Two joints of a robot arm meet at right angles, and this piece joins the first one's side port to the second one's output; 2,000 a year. From the port's face (z = 0), the port has an 85 mm bore, 5 mm deep, twelve M4 threads on 98 mm, the first at 0°, and a 3 mm dowel standing 3 mm out at radius 45.5 mm and 187.5°. The output is a skirt of 108 mm bore, 10 mm deep, that butts on the port's face. Its twelve radial M4 screws lie at z = 5.5, the first at 15°, and a notch for a 3 mm dowel is at 7.5° and z = 2.5. Inside the skirt, screw heads within an 84 mm circle reach down to z = 6. Wires pass through the middle. The joint passes up to 207 N m.

The piece has to vanish inside the skirt, so it is a ring 9.5 mm high, with a 107.97 mm outside that centres the output. A pilot of 84.92 mm, 3 mm long, centres it in the port. Both diameters come from the lathe, in 6061-T6, and so stay true to each other.

The bore is 85 mm down to z = 2, which clears the output's screw heads; below that it narrows to 78.9 mm, which gives the pilot a 3 mm wall.

Twelve M4 screws go down into the port, their heads sunk 5.5 mm in wells with 4 mm of metal below. At about 6 kN each and a friction of 0.15 they hold 12 x 6,000 x 0.15 x 0.049 = 530 N m, against 207. The radial threads lie midway between the wells, at 15°, so that neither cuts the other. A reamed hole for the second dowel clocks the output.

The part in build123d (millimetres):

```python
"""Shoulder adapter."""

from collections import namedtuple
from math import cos, radians, sin
from types import SimpleNamespace
from build123d import *

SHOULDER_HEIGHT = 122
UPPER_ARM = 408
FOREARM = 376
ELBOW_STEP = 121.5
FOOT_TURN, LEAN, DROP, TOOL_TURN = 202, 10, 21, -25
MODULE = dict(
    name=("Large", "Small"),
    barrel=(119, 77), port=(118, 76), port_face=(68.5, 44.5), pitch=(140.5, 102.5), blend=(2, 5),
    mouth=(-60, -46.5), rim=(60, 27.5), rim_slant=(0, 17),
    cap=(120, 77), cap_top=(83, 59.5), cap_wall=(2.5, 2), cap_edge=(6, 4), cap_well=(9.5, 6.5),
    cavity=(110, 70), port_bore=(85, 56), port_room=(108, 56), port_back=(54, 40), sleeve=(94, 63),  # the cored rooms
    well=(64, 42), guard=(74, 51), pin_boss=(16, 12), window=(8, 8), spot_face=(10, 6.5),  # the ring wall round the brake
    spigot=(108, 68), spigot_length=(9.5, 9), seam_at=(5.5, 5.5), seam_screws=(12, 8), seam_first=(15, 22.5), key_way=(7.5, 0),
    skirt=(115, 74), web=(111, 70), track=(110.6, 69.6), boss=(62, 37), tube_grip=(8, 6), gap_ring=(2, 1.5),
    screw=(4, 3), seam_screw=(12, 8), gear_screw=(35, 25), output_screw=(16, 10), cap_screw=(8, 8),
    gear_face=(-54, -44), gear_length=(34, 23.5), gear=(110, 70), gear_circle=(102, 64), gear_screws=(12, 8),  # sizes 25 and 14
    spline=(85, 50), spline_length=(10, 6), output_circle=(77, 44), output_screws=(16, 8),
    flex=(61.4, 35), race=(88, 52), roller=(3, 2), ratio=(121, 101),
    cam_circle=(36, 18.5), cam_screws=(6, 4), cam_thread=(3, 2), cam_screw=(12, 8),
    carrier_plate=(4, 2.5), carrier_hub=(70, 46), retainer_circle=(62, 38), retainer_screws=(6, 4),
    front_bearing=((45, 55, 6), (25, 32, 4)), rear_bearing=((40, 50, 6), (20, 27, 4)),  # 6709, 6705; 6708, 6704
    preload_gap=(1.2, 1),  # for the rear bearing's wave washer; the stack strays -0.13 to +0.37
    preload_wave=((0.5, 4), (0.3, 3)), clutch_wave=((0.4, 4), (0.3, 3)),  # the wave washers' sheet and number of waves
    snap_ring=((43.9, 48.6), (24.2, 27.8)), tube_bearing=((25, 32, 4), (12, 18, 4)),  # 6705, 6701
    stator=(85, 55), stator_bore=(60, 36), stack=(18, 10), end_turn=(5, 3.5), lead_sleeve=(6, 4),
    shaft_bore=(29, 14), magnet_seat=(48, 26), star_seat=(37, 18), hub_seat=(35, 17),
    tube=(27, 13), tube_bore=(21, 8), tube_end=(25, 12), tube_thread=(24, 11),
    star=(62, 40), star_root=(51, 27), star_tooth=(10, 5), star_sheet=(1.5, 1.2),
    washer=(49, 26), shim=(47, 25), nut=(48, 26), nut_flats=(38, 19),  # the brake's slip clutch
    pin=(8, 6), pin_neck=(2.5, 2), pin_radius=(32.6, 21.3), pin_bore=(7.5, 4.8), solenoid=(14, 11),
    code_ring=(49, 29), code_bore=(40, 20), reader=((21.5, 31.5), (11.5, 20.5)), reader_holes=(29, 18), plate_ways=((60, 315), (30, 290)),
    stud_circle=(99, 58), studs=(4, 3), stud_first=(45, 60), stud_flats=(7, 5), top_stud=(18, 12),
    disc=(108, 68), board_hole=(19, 12), bundle=(4.6, 3.7), notch=(7, 5), bus_notch=(9, 7.5),
    motor_way=(90, 100), brake_way=(180, 140), speed_way=(250, 215), angle_way=(292, 265),  # where the leads rise
    free=(dict(J1=32, J2=39, J3=80, J4=40, J5=55, J6=50, J7=45), dict(J1=23, J2=28, J3=50, J4=36, J5=50, J6=40)),  # the wires' lengths behind these plugs
    sockets=(dict(J1=(32, 0), J2=(23, 318), J3=(45, 119), J4=(42, 180), J5=(42, 250), J6=(42, 292), J7=(21, 268)),  # radius and angle on the board
             dict(J1=(17, 0), J2=(17.5, 303), J3=(23.5, 100), J4=(22.5, 155), J5=(22.5, 215), J6=(22.5, 262))),
)
SEAL = 4
ENCODER_PLATE = 4
READER = 3
BOARD_STUD = 25
BOARD = 1.6
AIR_GAP = 1
RETAINER = 1.5
SEAL_SEAT = 3.5  # the motor's seal stands proud of the carrier, and so clear of the turning snap ring
EAR = 3.5
PLATE_PILOT = 1.5
CLUTCH_WASHER, CLUTCH_SHIM, CLUTCH_SPRING = 0.8, 0.3, 1.1  # the shim is picked from 0.1 to 0.5 to set the slip; the spring stays 0.7 from flat
PIN_STROKE = 2
HUB_PILOT = 2
HUB_THREAD = 3.2
RELIEF = 1
CODE_RING = 2
GLAND = 3
SEAM_KEY, KEY_AT, KEY_DEPTH = (3, 6), 2.5, 3.5  # a dowel in each spigot clocks the seam
PLAY = 0.08
LEAD_IN = 0.5
SEAM_FIT = 0.03
PITCH = {2: 0.4, 2.5: 0.45, 3: 0.5, 4: 0.7, 5: 0.8, 6: 1, 8: 1.25}
CLEAR = {2: 2.4, 2.5: 2.9, 3: 3.4, 4: 4.5, 5: 5.5, 6: 6.6, 8: 9}


def stacked(size):
    """One module's sizes, with the levels of its stack worked out from the output toward the cap."""
    m = SimpleNamespace(**{key: pair[size] for key, pair in MODULE.items()})
    m.skirt_end = m.port_face - m.pitch
    m.web_face = m.skirt_end + m.spigot_length + 0.5
    m.boss_face = m.gear_face - SEAL - 1 - m.tube_grip
    m.shaft_nose = m.gear_face + m.spline_length
    m.race_face = m.shaft_nose + 1
    m.cam_seat = m.shaft_nose - m.cam_screw + 2 * m.cam_thread
    m.gear_back = m.gear_face + m.gear_length
    m.shoulder = m.gear_back + m.carrier_plate
    m.seal_floor = m.gear_back + SEAL_SEAT
    m.front_at = m.gear_back + SEAL + 1
    m.carrier_end = m.front_at + m.front_bearing[2]
    m.gland_floor = m.mouth + m.gap_ring + GLAND
    m.core_floor = m.shoulder + 2 * m.screw + 6
    m.stack_at = m.carrier_end + RETAINER + 1 + m.end_turn
    m.stack_end = m.stack_at + m.stack
    m.rear_at = m.stack_end + m.end_turn + 1
    m.rear_end = m.rear_at + m.rear_bearing[2]
    m.rear_floor = m.rear_end + m.preload_gap
    m.deck = m.rear_at + 1.5 * m.rear_bearing[2]
    m.clutch_at = m.deck + 0.5
    m.star_at = m.clutch_at + CLUTCH_WASHER
    m.star_top = m.star_at + m.star_sheet
    m.spring_at = m.star_top + CLUTCH_WASHER
    m.shim_at = m.spring_at + CLUTCH_SPRING
    m.nut_face = m.shim_at + CLUTCH_SHIM
    m.nut_at = m.nut_face + HUB_PILOT
    m.shaft_end = m.nut_at + RELIEF + HUB_THREAD
    m.plate_at = m.shaft_end + 1
    m.ledge = m.plate_at - READER - AIR_GAP - CODE_RING
    m.guard_top = m.plate_at + PLATE_PILOT
    m.plate_top = m.plate_at + ENCODER_PLATE
    m.ring_at = m.plate_top + READER + AIR_GAP
    m.tube_top = m.ring_at + CODE_RING
    m.board_at = m.deck + BOARD_STUD
    m.board_top = m.board_at + BOARD
    m.stud_top = m.board_top + m.top_stud
    m.well_floor = m.stud_top + m.cap_wall
    m.sleeve_radius = (m.stator - m.lead_sleeve) / 2 - 0.2
    m.sleeve_top = m.deck + 2
    m.pin_floor = m.deck - m.pin_bore
    m.pin_tip = m.star_top + 0.7
    m.solenoid_nose = m.pin_tip + PIN_STROKE + 1
    m.ear = m.solenoid / 2 + EAR
    return m


LARGE, SMALL = stacked(0), stacked(1)
PORT_CIRCLE, PORT_SCREWS, PORT_PILOT, PORT_DOWEL = 98, 12, 3, (45.5, 187.5)
PLATE_THICK = 10
X, Y, Z = Vector(1, 0, 0), Vector(0, 1, 0), Vector(0, 0, 1)


def polar(radius, angle, z=0):
    return Vector(radius * cos(radians(angle)), radius * sin(radians(angle)), z)


def circle_of(diameter, count, z=0, first=0):
    return [polar(diameter / 2, first + 360 * k / count, z) for k in range(count)]


def frame(origin, x, z):
    return Location(Plane(origin, x_dir=x, z_dir=z))


UP_ARM, OUT_ARM, OUT_TOOL = Z.rotate(Axis.Y, -LEAN), X.rotate(Axis.Y, DROP), polar(1, TOOL_TURN)
WAIST = Z * (PLATE_THICK + SHOULDER_HEIGHT)
SHOULDER = WAIST - Y * LARGE.pitch
ELBOW = SHOULDER + UP_ARM * UPPER_ARM
FORE_ROOT = ELBOW + Y * ELBOW_STEP
WRIST_1 = FORE_ROOT + OUT_ARM * FOREARM
WRIST_2 = WRIST_1 - Y * SMALL.pitch
WRIST_3 = WRIST_2 - Z * SMALL.pitch
AXES = [  # centre, way to the cap, way to the port, zero mark of the output
    (WAIST, Z, -Y, polar(1, FOOT_TURN)), (SHOULDER, -Y, UP_ARM, Z), (ELBOW, -Y, -UP_ARM, OUT_ARM),
    (WRIST_1, Y, -OUT_ARM, Z), (WRIST_2, Z, Y, -OUT_TOOL), (WRIST_3, -OUT_TOOL, Z, Z)]
CASES = [frame(centre, port, cap) for centre, cap, port, mark in AXES]
OUTPUTS = [frame(centre, mark, cap) for centre, cap, port, mark in AXES]
LARGE.cases, LARGE.outputs, SMALL.cases, SMALL.outputs = CASES[:3], OUTPUTS[:3], CASES[3:], OUTPUTS[3:]
LARGE.port_at, SMALL.port_at = (frame(X * m.port_face, Z, X) for m in (LARGE, SMALL))
Holes = namedtuple("Holes", "spots ways d depth tap tap_depth well sink ream", defaults=(0, 0, None, 0, False))


def drilled(spots, way, d, depth, **more):
    return Holes(spots, way if isinstance(way, list) else [way] * len(spots), d, depth, **more)


def tapped(spots, way, size, depth, through=False):
    return drilled(spots, way, round(size - PITCH[size], 2), depth + (0 if through else 3 * PITCH[size]), tap=size, tap_depth=depth)


def seats(row, lift=0):
    """Where the screws of a row sit: z points out of the hole."""
    return [Location(Plane(p - w * lift, z_dir=-w)) for p, w in zip(row.spots, row.ways)]


def chamfered(corners):
    """A closed outline; a corner (u, v, c) is broken by a chamfer c."""
    points = []
    for before, corner, after in zip(corners[-1:] + corners[:-1], corners, corners[1:] + corners[:1]):
        here = Vector(corner[:2])
        ends = [here + (Vector(other[:2]) - here).normalized() * corner[2] for other in (before, after)] if corner[2:] else [here]
        points += [(p.X, p.Y) for p in ends]
    return points


def half_section(profile, rounds=()):
    """Half section of a round piece from (diameter, z) corners; rounds: (diameter, z, radius) of corners that are filleted."""
    with BuildSketch(Plane.XZ) as sketch:
        Polygon(*chamfered([(d / 2, *rest) for d, *rest in profile]), align=None)
        for d, z, radius in rounds:
            fillet(sketch.vertices().sort_by_distance((d / 2, z, 0))[0], radius)
    return sketch.sketch


def drill(*rows):
    """Cuts rows of holes in the piece that is being built."""
    for row in rows:
        steps = [(row.d, -row.depth)]
        if row.tap:
            steps = [(row.tap, -row.tap_depth)] + ([(row.d, -row.tap_depth), *steps] if row.depth > row.tap_depth else [])
        if row.well:
            steps = [(row.well[0], -row.well[1]), (steps[0][0], -row.well[1]), *steps]
        if row.sink:
            steps = [(row.sink, 0), (row.d, (row.d - row.sink) / 2), *steps]
        cutter = revolve(half_section([(0, 0.3), (steps[0][0], 0.3), *steps, (0, steps[-1][1])]), Axis.Z, mode=Mode.PRIVATE)
        with Locations(*seats(row)):
            add(cutter, mode=Mode.SUBTRACT)


def turned(profile, *rows):
    with BuildPart() as piece:
        revolve(half_section(profile), Axis.Z)
        drill(*rows)
    return piece.part


def seam_threads(m, z):
    """The threads in the spigot for a seam's radial screws."""
    return tapped(circle_of(m.spigot, m.seam_screws, z, m.seam_first), circle_of(-2, m.seam_screws, 0, m.seam_first),
                  m.screw, (m.spigot - m.port_bore) / 2 + 0.5, through=True)


def seam_key(m, z=0):
    """The hole of the dowel that clocks a seam, in a spigot whose root is at z."""
    return drilled([polar(m.spigot / 2, m.key_way, z + KEY_AT)], polar(-1, m.key_way), SEAM_KEY[0], KEY_DEPTH, ream=True)


def port_ring(z=0):
    return circle_of(PORT_CIRCLE, PORT_SCREWS, z)


def shoulder_adapter_profile():
    pilot, top = LARGE.port_bore - PLAY, LARGE.spigot_length
    return [(pilot - 6, -PORT_PILOT, LEAD_IN), (pilot, -PORT_PILOT, LEAD_IN), (pilot, 0), (LARGE.spigot - SEAM_FIT, 0, 0.3),
            (LARGE.spigot - SEAM_FIT, top, 0.8), (LARGE.port_bore, top, LEAD_IN), (LARGE.port_bore, 2), (pilot - 6, 2, LEAD_IN)]


def shoulder_adapter_holes():
    top = LARGE.spigot_length
    return dict(port=drilled(port_ring(top), -Z, CLEAR[4], top, well=(7.5, top - 4)),
                dowel=drilled([polar(*PORT_DOWEL, top)], -Z, 3.2, top), seam=seam_threads(LARGE, LARGE.seam_at), key=seam_key(LARGE))


result = turned(shoulder_adapter_profile(), *shoulder_adapter_holes().values())
```
